- Trough under a pellet grill's grates. It holds the burn pot and passes grease to trays below.
- Datum: centreline x, front of cart y, underside of head z.
- Side walls at x ±316.3; 3.4 mm holes at (y, z) 173, 278; 183, 170; 239, 114; 484, 121; 546, 183.
- Front partition's rear face at y 125.2. The rear wall's side flanges reach forward to y 571.5.
- Grate ledges sit on level seats at z 293.8, front and rear; the front one on two 6 mm pins at x ±289, y 172.
- A 50 mm feed tube enters from the front, rising at 37°, its axis through y -6, z 81. Cold air must blow round it.
- Burn pot: 118 x 96 below its rim, centred at y 358, rim on z 112.2; screws at x ±70, y 326 and 390. It is fitted by sliding 13 forward.
- Upright baffles stand at x ±275; grease falls outside them, into trays spanning y 259 to 461.
- Fire inside; 2,000 a year.

One folded sheet of 1.2 mm 430 stainless makes both seats, the upright ends, two 45° slopes and the floor, so grease meets no seam across the trough.

The side flanges turn away from the fire. Most are 20 mm wide and riveted to the walls. The upper rear ones have no rivets and are only 12, because 20 would run into the rear wall's flanges. The floor has none: its outer edges are cut away for 184 mm, from x 279 outwards, and grease drops there into the trays.

The pot's opening is 119 x 112 mm. Its length is the pot's 96, the 13 mm slide and 3 mm of play. The screw holes are 3.8 mm pilots for tapping screws.

The hole for the feed tube leaves 1 mm all round, which is the gap the cold air blows through. At the front partition the sheet turns up 7.8 mm, closing the seat's front edge.

The part in CadQuery (millimetres):

```python
"""Fire bowl."""

from itertools import pairwise
from math import cos, radians, tan
import cadquery as cq

T, THICK = 1.2, 2  # panels; legs, brackets and pot
BEND = 2 * T  # outside radius of a plain bend
LAP = 20  # flanges for spot welds and rivets
RIVET_HOLE = 3.4
PILOT = 3.8
SIDES = (-1, 1)
WIDTH = 635
OUT = WIDTH / 2
IN = OUT - T
FLAT = IN - BEND
BULKHEAD_Y = 124
BOWL_FRONT, BOWL_REAR, BOWL_Z, GRATE_Z = 183, 556, 111, 295
BOWL = [(BOWL_FRONT, 184), (256, BOWL_Z), (460, BOWL_Z), (BOWL_REAR, 207)]
BOWL_RIVETS = [(173, 278), (183, 170), (239, 114), (484, 121), (546, 183)]
UPSTAND = 7.8
LEDGE_PINS = [(s * 289, 172) for s in SIDES]
POT_Y = 358
POT_W = 110
POT_MOUTH = 96
POT_SCREWS = (140, 64)
POT_SLIDE = 13
BAFFLE_X = 275
FEED_AT = (0, -6, 81)
FEED_ANGLE = 37
TUBE = 50
PIVOT_D = 6
FLAT_Z = GRATE_Z - 2 * T  # the bowl's two flats, under the ledges


def bent(workplane, path, length):
    """Sheet that follows path on workplane, extruded by length. The metal lies left of the path."""
    ways = [(cq.Vector(*b) - cq.Vector(*a)).normalized() for a, b in pairwise(path)]
    near, far, bends = [], [], []
    for p, a, b in zip(path, ways[:1] + ways, ways + ways[-1:]):
        q = cq.Vector(*p) + cq.Vector(0, 0, 1).cross(a + b) * (T / (1 + a.dot(b)))
        near.append(p)
        far.append((q.x, q.y))
        turn = a.cross(b).z
        if turn > 0:
            bends += [(near[-1], BEND), (far[-1], T)]
        elif turn < 0:
            bends += [(near[-1], T), (far[-1], BEND)]
    profile = cq.Sketch().polygon([*near, *far[::-1], near[0]])
    for (x, y), r in bends:
        corner = cq.selectors.NearestToPointSelector((x, y, 0))
        profile = profile.reset().vertices(corner).fillet(r)
    return workplane.placeSketch(profile.reset()).extrude(length)


front = BULKHEAD_Y + T
sides = [(BOWL_FRONT, FLAT_Z), *BOWL, (BOWL_REAR, FLAT_Z)]
bowl = bent(
    cq.Workplane("YZ", origin=(-FLAT, 0, 0)),
    [(front, FLAT_Z + UPSTAND), (front, FLAT_Z), *sides, (BOWL_REAR + 14, FLAT_Z)],
    2 * FLAT,
)

for k, height in ((0, LAP), (1, LAP), (3, LAP), (4, 12)):  # flanges against the walls, turned away from the fire
    a, b = cq.Vector(0, *sides[k]), cq.Vector(0, *sides[k + 1])
    way = (b - a).normalized()
    away = way.cross(cq.Vector(1, 0, 0))
    corner = a + way * 3 - away * T + cq.Vector(IN, 0, 0)
    flange = bent(
        cq.Workplane(cq.Plane(origin=corner, xDir=(1, 0, 0), normal=way)),
        [(-4 * T, 0), (0, 0), (0, height)],
        (b - a).Length - 6,
    )
    bowl = bowl.union(flange).union(flange.mirror("YZ"))

rivet_holes = cq.Workplane("YZ").pushPoints(BOWL_RIVETS).circle(RIVET_HOLE / 2).extrude(WIDTH, both=True)
bowl = bowl.cut(rivet_holes)

# cold air blows into the trough through the gap round the feed tube
rise, r = tan(radians(FEED_ANGLE)), TUBE / 2 + 1
tube_hole = (
    cq.Workplane("XZ", origin=(0, BOWL_FRONT, 0))
    .center(0, FEED_AT[2] + (BOWL_FRONT + T / 2 - FEED_AT[1]) * rise)
    .ellipse(r, r / cos(radians(FEED_ANGLE)) + T / 2 * rise)
    .extrude(-T)
)
bowl = bowl.cut(tube_hole)

pot_opening = (
    cq.Workplane("XY", origin=(0, POT_Y + POT_SLIDE / 2 + 0.5, BOWL_Z))
    .rect(POT_W + 4 * THICK + 1, POT_MOUTH + 3 + POT_SLIDE)
    .extrude(T)
)
pot_screws = (
    cq.Workplane("XY", origin=(0, POT_Y, BOWL_Z))
    .rarray(*POT_SCREWS, 2, 2)
    .circle(PILOT / 2)
    .extrude(T)
)
grease_slots = (  # grease falls through here
    cq.Workplane("XY", origin=(0, POT_Y, BOWL_Z))
    .pushPoints([(IN, 0), (-IN, 0)])
    .rect(2 * (IN - BAFFLE_X - 4), 184)
    .extrude(T)
    .edges("|Z")
    .fillet(3)
)
bowl = bowl.cut(pot_opening).cut(pot_screws).cut(grease_slots)

pin_holes = (
    cq.Workplane("XY", origin=(0, 0, FLAT_Z))
    .pushPoints(LEDGE_PINS)
    .circle((PIVOT_D + 0.1) / 2)
    .extrude(T, both=True)
)
bowl = bowl.cut(pin_holes)

result = bowl
```
